- Front half of a ball-shaped camera head on a teaching robot.
- Datum: the ball's centre, z forward along the line of sight, y up, in mm.
- Rear half: meets this one at z = 0; 56 outside, with a rebate 54 in diameter and 1.7 deep. Two 2.2 tapping screws come from it at (14, 14) and (-14, -14), reaching z = 7.5.
- Camera board: 32 x 32, front face at z = 1.6. Two more such screws at (14, -14) and (-14, 14), reaching z = 6.5.
- Lens barrel: 10 in diameter, ending at z = 15. It sees 50 degrees across.
- Neck from below: a groove 13 in diameter with flats 12 apart, from y = -27 to -23.55. It must not turn or slip.
- Lamp, 3 in diameter, at y = 19.5; microphone, 6 in diameter, at y = -17.5.
- Students lift the robot by this head: 30 N.
- 500 a year.

Ball, lens opening, bosses and seats all face along z, so one ABS moulding forms them without slides. The wall is 2 mm, and 1.5 mm at the front, where the face lies a step below the ball.

A rectangular funnel opens from an 11 mm square at z = 14.5. Its sides slope 53 degrees from the line of sight and its top and bottom 30, which clears the lens's 25 degrees to each side. The barrel passes a 10.4 mm hole.

Four tapered bosses end at z = 1.6 and seat the board. Their 1.8 mm pilots are 7 mm deep, deeper than the screws reach.

A lip 1.5 mm long enters the rear half's rebate with 0.1 mm of play. Below, half of a double-D throat closes on the neck: it pinches the groove's floor by 0.04 mm a side, and the flats stop it turning.

The lamp has a 3.1 mm hole. The microphone is glued in a ring behind three 1.1 mm sound holes.

CAD program (build123d, mm):

```python
"""Front shell."""

import math
from build123d import *

BOARD_T = 1.6
DRAFT = 1
HEAD_R, HEAD_WALL, FACE_Z, FACE_STEP = 28, 2, 18.5, 0.5
FUNNEL_Z, FUNNEL_FLOOR, FUNNEL_SIDE, FUNNEL_TOP = 14.5, 11, 53, 30  # the last two are angles
FUNNEL_BLEND = 2
LIP_H = 1.5
LIP_T = 0.9
THROAT_OUT = 27
THROAT_IN = 23.8
THROAT_GRIP, THROAT_PLAY = 0.04, 0.1  # a side: the screwed shells pinch the groove's floor, and clear its flats and flanks
LAMP_Y, LAMP_Z, LAMP_HOLE = 19.5, 15, 3.1
MIC_Y, SOUND_HOLE, SOUND_PITCH = -17.5, 1.1, 2
MIC_D = 6
MIC_SEAT = 13.5
BOSS_AT = 14
SHELL_BOSS = 4.4
SHELL_PILOT = 1.8
PILOT_DEPTH = 7
SHELL_SCREWS = [(BOSS_AT, BOSS_AT), (-BOSS_AT, -BOSS_AT)]
SENSOR_SCREWS = [(BOSS_AT, -BOSS_AT), (-BOSS_AT, BOSS_AT)]
BARREL_D = 10
NECK_D = 15
NECK_FLATS = 12
GROOVE_D = 13
UP = (Align.CENTER, Align.CENTER, Align.MIN)


def tan(angle):
    return math.tan(math.radians(angle))


def funnel(wall=0):
    """The rectangular lens funnel; with a wall, its back."""
    with BuildPart() as pyramid:
        for plane, angle, mode in ((Plane.XZ, FUNNEL_SIDE, Mode.ADD), (Plane.YZ, FUNNEL_TOP, Mode.INTERSECT)):
            corners = [(FUNNEL_FLOOR / 2 + (z - FUNNEL_Z) * tan(angle) + wall / math.cos(math.radians(angle)), z) for z in (FUNNEL_Z - wall, HEAD_R + 1)]
            with BuildSketch(plane):
                Polygon(*corners, *[(-x, z) for x, z in corners[::-1]], align=None)
            extrude(amount=2 * HEAD_R, both=True, mode=mode)
    return pyramid.part


def throat(more=0):
    """The double-D opening that grips the neck's groove, half in each shell."""
    with BuildPart() as opening:
        with BuildSketch(Plane.XZ.offset(THROAT_IN - 3)):
            Circle(GROOVE_D / 2 - THROAT_GRIP + more)
            Rectangle(NECK_FLATS + 2 * (THROAT_PLAY + more), 2 * NECK_D, mode=Mode.INTERSECT)
        extrude(amount=HEAD_R)
    return opening.part


def ball_half(radius, under, side):
    """The front (1) or rear (-1) half of a ball, flattened, with draft, where the neck enters."""
    with BuildPart() as half:
        Sphere(radius, arc_size1=min(0, 90 * side), arc_size2=max(0, 90 * side), align=None)
        split(bisect_by=Plane((0, -under, 0), z_dir=(0, 1, -side * tan(DRAFT))))
    return half.part


inner = HEAD_R - HEAD_WALL
room, skin, mouth, neck = ball_half(inner, THROAT_IN, 1) - funnel(HEAD_WALL), ball_half(HEAD_R, THROAT_OUT, 1), funnel(), throat()
with BuildPart() as hollow:
    add(room)
    with Locations(*[(x, y, BOARD_T) for x, y in SHELL_SCREWS + SENSOR_SCREWS]):
        Cone(SHELL_BOSS / 2, SHELL_BOSS / 2 + HEAD_R * tan(DRAFT / 2), HEAD_R, align=UP, mode=Mode.SUBTRACT)
    with Locations((0, LAMP_Y, LAMP_Z)):
        Cone(LAMP_HOLE / 2 + 1, LAMP_HOLE / 2 + 1.2, 10, align=UP, mode=Mode.SUBTRACT)
    with Locations((0, MIC_Y, MIC_SEAT)):  # ring that the microphone is glued into
        Cone(MIC_D / 2 + 1.2, MIC_D / 2 + 1.4, 12, align=UP, mode=Mode.SUBTRACT)
        Cone(MIC_D / 2 + 0.12, MIC_D / 2, 12, align=UP)
    add(room, mode=Mode.INTERSECT)
with BuildPart() as face:  # the face lies a step below the ball
    with Locations((0, 0, FACE_Z)):
        Cylinder(HEAD_R, HEAD_R, align=UP)
    Sphere(HEAD_R - FACE_STEP, mode=Mode.SUBTRACT)
with BuildPart() as shell:
    add(skin)
    for cut in (hollow.part, face.part, mouth):
        add(cut, mode=Mode.SUBTRACT)
    fillet(shell.edges().group_by(Axis.Z)[-1], FUNNEL_BLEND)  # the face blends into the funnel above and below the lens
    with BuildSketch():  # lip into the rear shell
        Circle(inner + LIP_T)
        Circle(inner, mode=Mode.SUBTRACT)
        Rectangle(NECK_D + 4, HEAD_R, align=(Align.CENTER, Align.MAX), mode=Mode.SUBTRACT)
    extrude(amount=-LIP_H)
    add(neck, mode=Mode.SUBTRACT)
    Hole(BARREL_D / 2 + 0.2)
    with Locations((0, LAMP_Y)):
        Hole(LAMP_HOLE / 2)
    with Locations((0, MIC_Y, FACE_Z)), GridLocations(SOUND_PITCH, 0, 3, 1):
        Cylinder(SOUND_HOLE / 2, MIC_SEAT / 2, mode=Mode.SUBTRACT)
    with Locations(*[(x, y, BOARD_T) for x, y in SHELL_SCREWS + SENSOR_SCREWS]):
        Cone(SHELL_PILOT / 2, SHELL_PILOT / 2 - 0.1, PILOT_DEPTH, align=UP, mode=Mode.SUBTRACT)

result = shell.part
```
